A camera quadcopter needs a bumper at its nose that also holds a small satellite receiver. It rests on a flat, forked plate. Dimensions are in mm from the controller's centre, with the nose toward negative x.

- Fork: two prongs, outer edges at y = ±17.3, ending at x = -108.6. The bumper must reach at least 20 mm further forward.
- Screws: 2.2 x 8 mm, thread-forming, from below through the 3 mm prongs at (-104, ±15).
- Two posts, 5 mm across, come down through the part at (-86.4, ±15) when the deck is fitted.
- A clamp plate begins at x = -76.
- Receiver: 26 x 21 x 5 mm, put in from above and not standing proud.
- Height: at most 10 mm, to leave room for the camera.
- Knock: 30 N upward at x = -136.
- Yearly need: 200, for outdoor use.

At 200 a year a mould isn't justified, and the part has to take knocks without shattering. PA12 printed in a powder bed suits both, and thread-forming screws hold in it.

The body is 8 mm thick, so the 8 mm screws get 5 mm of thread above the 3 mm prongs. Their 1.8 mm pilots run midway between pocket and outer edge, with 1.4 mm of wall on each side. A 30 N knock at the tip levers on the tray's back edge and pulls each screw with 30 x 53 / 21 / 2 = 38 N. The walls beside the pilots see about 16 MPa, even if the floor carries nothing.

The pocket measures 30.5 x 25.4 mm and is 6 mm deep, which sinks the receiver below the rim and leaves a 2 mm floor. Bores of 5.4 mm let the posts slide through. The rounded tip reaches x = -137, and a hexagonal hole 9.4 mm across flats runs through it.

The part in FreeCAD (millimetres):

```python
"""Nose tray."""

import math
import FreeCAD as App
import Part
from FreeCAD import Vector

LEAD_IN = 0.3  # chamfer where a post enters
NOSE_POST = (-86.4, 15)
FORK_HALF = 17.3
FORK_HOLE = (-104, 15)
NOSE_EAR_R = 3.8
EAR_BLEND_R = 3
NOSE_T, NOSE_EDGE = 8, 0.5
NOSE_TIP, NOSE_SHOULDER, NOSE_BACK = (-143.5, 0, 7.5), (-116.5, FORK_HALF, 8), (-83, 14, 0)
POCKET_X, POCKET, POCKET_R = -105.5, (30.5, 25.4), 6
POCKET_DEPTH = 6
NOSE_HEX_X, NOSE_HEX_AF, NOSE_HEX_R, NOSE_PILOT = -126.5, 9.4, 2.5, 1.8
NOSE_BORE = 5.4  # the posts slide through


def pair(x, y):
    return [(x, -y), (x, y)]


def arc_about(centre, start, end):
    """The three points of the shorter arc from start to end."""
    middle = (start - centre + end - centre).normalize()
    return [start, centre + middle * (start - centre).Length, end]


def round_corner(before, corner, after, r):
    """The arc that rounds a corner between two straight sides."""
    a = (before - corner).normalize()
    b = (after - corner).normalize()
    angle = a.getAngle(b) / 2
    centre = corner + (a + b).normalize() * (r / math.sin(angle))
    length = r / math.tan(angle)
    return arc_about(centre, corner + a * length, corner + b * length)


def outline(arcs):
    """A face bounded by arcs, with straight lines across the gaps between them."""
    edges = []
    for arc, following in zip(arcs, arcs[1:] + arcs[:1]):
        edges.append(Part.Arc(*arc).toShape())
        if (following[0] - arc[2]).Length > 1e-6:
            edges.append(Part.makeLine(arc[2], following[0]))
    return Part.Face(Part.Wire(edges))


def profile(corners, r):
    """A face through corners that are all rounded alike."""
    points = [Vector(x, y, 0) for x, y in corners]
    n = len(points)
    return outline([round_corner(points[i - 1], points[i], points[(i + 1) % n], r) for i in range(n)])


def ear(post, radius, blend=EAR_BLEND_R):
    """The arcs of a round ear, blended into the side and the back of the tray."""
    x, y = post
    centre = Vector(x, y, 0)
    reach = radius + blend
    side_y = FORK_HALF + blend
    back_x = NOSE_BACK[0] + blend
    side = Vector(x - math.sqrt(reach**2 - (side_y - y)**2), side_y, 0)
    back = Vector(back_x, y - math.sqrt(reach**2 - (back_x - x)**2), 0)
    side_touch = centre + (side - centre) * (radius / reach)
    back_touch = centre + (back - centre) * (radius / reach)
    return [
        arc_about(side, side - Vector(0, blend, 0), side_touch),
        arc_about(centre, side_touch, back_touch),
        arc_about(back, back_touch, back - Vector(blend, 0, 0)),
    ]


tip = Vector(NOSE_TIP[0], NOSE_TIP[1], 0)
shoulder = Vector(NOSE_SHOULDER[0], NOSE_SHOULDER[1], 0)
other_shoulder = Vector(shoulder.x, -shoulder.y, 0)
half = [round_corner(tip, shoulder, Vector(NOSE_POST[0], FORK_HALF, 0), NOSE_SHOULDER[2])]
half += ear(NOSE_POST, NOSE_EAR_R)
other_half = [[Vector(p.x, -p.y, 0) for p in reversed(arc)] for arc in reversed(half)]
nose = round_corner(other_shoulder, tip, shoulder, NOSE_TIP[2])
tray = outline([nose] + half + other_half).extrude(Vector(0, 0, NOSE_T))

dx, dy = POCKET[0] / 2, POCKET[1] / 2
pocket = profile([(POCKET_X - dx, -dy), (POCKET_X + dx, -dy), (POCKET_X + dx, dy), (POCKET_X - dx, dy)], POCKET_R)
pocket.translate(Vector(0, 0, NOSE_T - POCKET_DEPTH))
tray = tray.cut(pocket.extrude(Vector(0, 0, POCKET_DEPTH)))

rims = [e for e in tray.Edges if e.CenterOfMass.z < 1e-4 or e.CenterOfMass.z > NOSE_T - 1e-4]
tray = tray.makeFillet(NOSE_EDGE, rims)

hex_r = NOSE_HEX_AF / 2 / math.cos(math.radians(30))
hex_angles = [math.radians(30 + 60 * i) for i in range(6)]
socket = profile([(NOSE_HEX_X + hex_r * math.cos(a), hex_r * math.sin(a)) for a in hex_angles], NOSE_HEX_R)
tray = tray.cut(socket.extrude(Vector(0, 0, NOSE_T)))

for x, y in pair(*FORK_HOLE):
    tray = tray.cut(Part.makeCylinder(NOSE_PILOT / 2, NOSE_T, Vector(x, y, 0)))
for x, y in pair(*NOSE_POST):
    tray = tray.cut(Part.makeCylinder(NOSE_BORE / 2, NOSE_T, Vector(x, y, 0)))
    tray = tray.cut(Part.makeCone(NOSE_BORE / 2, NOSE_BORE / 2 + LEAD_IN, LEAD_IN, Vector(x, y, NOSE_T - LEAD_IN)))

result = tray
Part.show(result)
```
